In a two-finger gripper, one link is driven and turns this one by teeth at the root; this one carries the other finger. Datum: root axis, link hanging plumb, middle plane z = 0; mm.
- Root: Ø6 shaft, fixed to the link, in bearings with faces at z = ±5; only their inner rings, Ø8.2, may be touched.
- Driven link: 38 teeth, module 1, 20°, 6.5 wide, axis 38 inboard. Play between the teeth 0.08.
- Finger: Ø4 pin 60 below the root, in a fork 8.84 wide. Two bushes, Ø5.5, with flanges Ø8 × 0.75, take wear and thrust.
- Swing: 10.6° inward to 40.5° outward. A fixed post, Ø7.2, 6 outboard and 17.5 above the root, must stop it at 42.5°.
- To clear: a second fixed post, Ø7.2, 19 inboard and 16.5 below the root; and, in the same plane, the finger's outer link, parallel to this one and as long, from a pivot 26 outboard and 22 above the root. Its near edge reaches 7.6 inboard of the line of its pivots.
- Loads, motor stalled and both fingers gripping: 1.95 N m at the root, 85 N at the pin. Motor stalled with this link against its stop post: 3.9 N m, all of it through the teeth.
- 300,000 cycles; 1,500 a year; light.

Teeth and arm come out of the mould as one piece, in PBT-GF30, which is stiff and needs no gear cutting. At stall in the grip a tooth carries 1.95 / 0.019 = 103 N, or about 42 MPa over 6.5 mm. Against the stop post it carries 3.9 / 0.019 = 205 N, or about 84 MPa, against a strength near 130 MPa: it holds, with a factor of 1.5.

The swing of 51° uses 5.4 tooth pitches, so ten teeth leave more than one and a half spare at each end. They are moulded without draft, wholly in one half of the mould, so no seam crosses them.

The arm tapers from the root to the pin. Pockets 4 mm deep from one side leave a 2.5 mm skin, or 1.8 mm under a shallow recess at the outer edge, with ribs of 1.8 mm.

Hub and eye are reamed after moulding. The 5.98 mm hub bore presses lightly on the shaft, and 8 mm shoulders stop 0.1 mm short of each bearing. With its bushes in, the eye has 0.15 mm a side in the fork. A flat 5.2 mm above the root axis meets the stop post.

The model, in CadQuery:

```python
"""Idler link."""

from math import acos, asin, cos, degrees, hypot, pi, radians, sin, sqrt, tan
import cadquery as cq

EAR_X = 45  # ear pivot D, from the middle
LINK = 60  # between the pivots of every link
SPAN_X, SPAN_Y = 26, 22  # from B to C on a finger, and from A to D in the housing
ROOT_X, ROOT_Y = EAR_X - SPAN_X, -SPAN_Y  # root pivot A
PAD_FACE = 8  # from B to the gripping face
OPENING = 100
OPEN = degrees(asin((OPENING / 2 + PAD_FACE - ROOT_X) / LINK))
STOP = OPEN + 2  # the left root meets its post
FINE_DRAFT = 0.6  # ribs, bores and links
LINK_HALF = 3.25  # half a link's thickness
BUSH_SEAT = 5.5
BUSH_FLANGE_D = 8
BUSH_FLANGE = 0.75
END_PLAY = 0.15  # on each side of a link
SLOT = LINK_HALF + BUSH_FLANGE + END_PLAY  # half the gap between the shells
EYE_R = 4.2
BEARING_BORE = 6
BEARING_RING = 8.2
BEARING_Z = 5  # near face of each bearing
FLOAT = 0.1
SHOULDER_D = BEARING_RING - 0.2  # touches the inner ring only
HUB_BORE, HUB_D = BEARING_BORE - 0.02, 12  # the shaft carries no torque, so a light, smooth press will do: 0.3% of strain
STOP_POST = (-25, -4.5)
POST_D = 7.2
MODULE, PRESSURE_ANGLE = 1, 20
TEETH = 2 * ROOT_X // MODULE
SECTOR_THINNING = 0.04
IDLER_TEETH = (-6.25, 10)
HUB_R, LINK_WALL, LINK_POCKET, RIM_R = 11.8, 2.5, 4, 15
LINK_RIB, RIB_PITCH, SPINE_X = 1.8, 11, 2
STOP_FACE = (STOP_POST[0] + ROOT_X) * sin(radians(STOP)) + (STOP_POST[1] - ROOT_Y) * cos(radians(STOP)) - POST_D / 2
INNER_LINK = [(-15.8, STOP_FACE, 3), (-15.8, -6, 6), (-10.3, -20.5, 30), (-4.2, -55.5, 12), (-4.2, -64.2, 4.15), (2, -64.2, 4.15),
              (11, -53.5, 8), (14.8, -44.3, 3), (12.2, -28, 55), (18.1, 1.5, 8), (18.1, STOP_FACE, 1)]
HUMP_RECESS, HUMP_DEPTH = [(7.6, -38.8, 0.6), (10, -58, 0), (20, -58, 0), (20, -38, 0)], 0.7
FORK_AT_B = SLOT + SPAN_X * tan(radians(FINE_DRAFT))  # the fork widens with its slide's draft


def outline(corners, z=0, inset=0):
    """The wire round anticlockwise rounded corners, at height z, drawn in all round by inset."""
    points = [cq.Vector(x, y) for x, y, _ in corners]
    profile = cq.Workplane("XY", origin=(0, 0, z))
    for k, point in enumerate(points):
        come, go = (point - points[k - 1]).normalized(), (points[(k + 1) % len(points)] - point).normalized()
        turn, left = acos(come.dot(go)), 1 if come.cross(go).z > 0 else -1
        inward = (go - come).normalized()
        corner = point + inward * (left * inset / cos(turn / 2))
        r = max(corners[k][2] - left * inset, 0.2) if corners[k][2] else 0
        start = corner - come * (r * tan(turn / 2))
        profile = profile.lineTo(start.x, start.y) if k else profile.moveTo(start.x, start.y)
        if r:
            middle, end = corner + inward * (r * (1 / cos(turn / 2) - 1)), corner + go * (r * tan(turn / 2))
            profile = profile.threePointArc((middle.x, middle.y), (end.x, end.y))
    return profile.close().val()


def lean(height, draft):
    """How far a drafted wall draws in over a height."""
    return abs(height) * tan(radians(draft))


def drafted(corners, z0, z1, draft):
    """A body that narrows from z0 to z1."""
    sections = [outline(corners, z0), outline(corners, z1, lean(z1 - z0, draft))]
    return cq.Workplane(obj=cq.Solid.makeLoft(sections, True))


def post(place, d, z0, z1, draft=FINE_DRAFT):
    """A round boss or cored hole from its root at z0 to its end at z1, where it is d across."""
    x, y = place
    if draft:
        cone = cq.Solid.makeCone(d / 2 + lean(z1 - z0, draft), d / 2, abs(z1 - z0), cq.Vector(x, y, z0), cq.Vector(0, 0, z1 - z0))
        return cq.Workplane(obj=cone)
    return cq.Workplane("XY", origin=(x, y, z0)).circle(d / 2).extrude(z1 - z0)


def lead_in(place, d, z, way, size=0.3):
    """The chamfer at the mouth of a hole that opens at z toward way, +1 or -1."""
    return post(place, d, z, z - way * size, draft=45)


def polar(r, angle):
    return (r * cos(angle), r * sin(angle))


def tooth_edges(teeth, first, count, thinning):
    """Involute teeth with round roots, anticlockwise; the first of them stands that many pitches past -x."""
    alpha, pitch_r = radians(PRESSURE_ANGLE), MODULE * teeth / 2
    base_r, root_r, tip_r = pitch_r * cos(alpha), pitch_r - 1.25 * MODULE, pitch_r + MODULE
    at_base = (MODULE * pi / 2 - thinning) / (2 * pitch_r) + tan(alpha) - alpha
    low, high = (sqrt((r / base_r) ** 2 - 1) for r in (max(root_r + 0.4 * MODULE, base_r + 0.02), tip_r))
    radii = [base_r * hypot(1, low + (high - low) * k / 5) for k in range(6)]
    flank = [(r, at_base - tan(acos(base_r / r)) + acos(base_r / r)) for r in radii]
    profile, pitch = cq.Workplane("XY"), 2 * pi / teeth
    for k in range(count):
        middle = pi + (first + k) * pitch
        up = [polar(r, middle - half) for r, half in flank]
        down = [polar(r, middle + half) for r, half in reversed(flank)]
        if k:
            profile = profile.threePointArc(polar(root_r, middle - pitch / 2), up[0])
        profile = profile.spline(up).threePointArc(polar(tip_r, middle), down[0]).spline(down)
    return profile


def gear_sector(first, count):
    """A sector of teeth that runs back into the link's hub."""
    heel, head = polar(HUB_R - 1, radians(235)), polar(HUB_R - 1, pi + (first - 2.5) * 2 * pi / TEETH)
    return (
        tooth_edges(TEETH, first, count, SECTOR_THINNING)
        .lineTo(*heel)
        .lineTo(0, 0)
        .lineTo(*head)
        .close()
        .extrude(LINK_HALF, both=True)
    )


EYE_HALF = LINK_HALF + FORK_AT_B - SLOT
HUB_HALF = BEARING_Z - FLOAT


def inner_link(first_tooth, teeth):
    """The right-hand inner link, cored from the rear. Its mould parts at that face, so no seam crosses the straight teeth."""
    hub, eye = (0, 0), (0, -LINK)
    sector = [polar(RIM_R, radians(180 + (first_tooth + k + 0.5) * 360 / TEETH)) for k in range(teeth)]
    pockets = (
        cq.Sketch()
        .face(outline(INNER_LINK, 0, LINK_WALL))
        .polygon([hub, *sector, hub])
        .circle(HUB_R - LINK_WALL)
        .clean()
        .circle(HUB_D / 2, mode="s")
        .push([eye])
        .circle(EYE_R + 0.6, mode="s")
        .reset()
        .push([(0, -k * RIB_PITCH) for k in range(1, 5)])
        .rect(LINK, LINK_RIB, mode="s")
        .reset()
        .parray(ROOT_X / 2, 100, 80, 3)
        .rect(ROOT_X, LINK_RIB, mode="s")
        .reset()
        .push([(SPINE_X, -2 * RIB_PITCH)])
        .rect(LINK_RIB, 4 * RIB_PITCH, mode="s")
        .reset()
        .clean()
    )
    link = (
        drafted(INNER_LINK, -LINK_HALF, LINK_HALF, FINE_DRAFT)
        .union(gear_sector(first_tooth, teeth))
        .union(post(hub, 2 * HUB_R, -LINK_HALF, LINK_HALF))
        .cut(drafted(HUMP_RECESS, LINK_HALF - HUMP_DEPTH, LINK_HALF, -10))
    )
    for face in pockets.faces().vals():
        if face.Area() > 10:
            pocket = cq.Solid.extrudeLinear(face, cq.Vector(0, 0, LINK_POCKET), 1)
            link = link.cut(cq.Workplane(obj=pocket).translate((0, 0, -LINK_HALF)))
    for side in (1, -1):
        link = link.union(post(eye, BUSH_FLANGE_D - 0.2, side * LINK_HALF, side * EYE_HALF, draft=0))
        link = link.union(post(hub, SHOULDER_D, side * LINK_HALF, side * HUB_HALF))
    link = link.cut(post(eye, BUSH_SEAT, -EYE_HALF, EYE_HALF, draft=0))
    for side in (1, -1):
        link = link.cut(lead_in(eye, BUSH_SEAT, side * EYE_HALF, side))
    return (
        link
        .cut(post(hub, HUB_BORE, -HUB_HALF, HUB_HALF, draft=0))
        .cut(lead_in(hub, HUB_BORE, HUB_HALF, 1))
    )


result = inner_link(*IDLER_TEETH).mirror("YZ")
```
